- Side member of the floor plinth under a palletizing cell. It carries one of the two pillars that hold the gantry.
- Datum: the plinth's rear outer corner, x forwards, z up from the floor.
- The plinth is 920 long outside. At both ends the side meets a cross member at 90 degrees; these are hollow, 50 wide and 100 high, with their undersides at z = 35.
- The pillar's seat plate lies on top at z = 135, from x = 10 to 425.
- Foot plates support it from below at x = 90 and 830.
- A third cross member, 50 wide and 100 high, butts against its inner face, centred at x = 360.
- Load: up to 4 kN downwards, half the cell with the gantry to one side.
- Indoors, dry; the finished plinth is coated in an oven.
- 120 a year.

The load is modest, so I start from the corners. Using the same 50 x 100 section as the cross members lets me mitre both ends at 45 degrees. The tube is 920 long outside and 820 inside, and no open end is left to cap.

Sawn S235 tube with a 3 mm wall is enough. If I put all 4 kN midway between feet 740 apart, the moment is 4000 x 0.74 / 4 = 740 N m. On a section modulus of about 20 cm³ that makes 37 MPa, far below the steel's 235.

Mitred and welded, the tube is closed, and hot air in it must get out during welding and oven coating. A 6.6 mm hole does that. It sits at mid-length in the underside, where it doesn't show. Even tripled at the hole's edge, the 37 MPa stays below half the steel's limit.

The part in CadQuery (millimetres):

```python
"""Plinth side. The origin is the middle of the tube, 460 forwards of the plinth's rear corner and 85 above the floor; here z runs along the tube, y up and x outwards."""

import cadquery as cq

WALL = 3
PLINTH_L = 920
TUBE_W = 50
TUBE_H = 100


def tube(w, h, wall, start, end, mitres=(0, 0), r=None):
    """Rectangular tube along z, its corners those of EN 10219 unless r is given; a mitre of 1 lengthens its +x side at the end, -1 at the start."""
    r = r or 2 * wall
    length = end - start + 2 * w
    middle = (0, 0, (start + end) / 2)
    stock = cq.Workplane("XY", origin=middle).box(w, h, length).edges("|Z").fillet(r)
    bore = cq.Workplane("XY", origin=middle).box(w - 2 * wall, h - 2 * wall, length)
    if r > wall:
        bore = bore.edges("|Z").fillet(r - wall)
    mitred = (
        cq.Workplane("XZ")
        .polyline([
            (-w, start - mitres[0] * w),
            (w, start + mitres[0] * w),
            (w, end + mitres[1] * w),
            (-w, end - mitres[1] * w),
        ])
        .close()
        .extrude(h, both=True)
    )
    return stock.cut(bore).intersect(mitred)


PLINTH_SIDE = (PLINTH_L - TUBE_W) / 2
VENT_D = 6.6


def vent(z, depth):
    """Lets a closed tube breathe in welding and coating."""
    return cq.Workplane("XZ", origin=(0, -depth / 2, z)).circle(VENT_D / 2).extrude(-WALL)


result = tube(TUBE_W, TUBE_H, WALL, -PLINTH_SIDE, PLINTH_SIDE, (-1, 1)).cut(vent(0, TUBE_H))
```
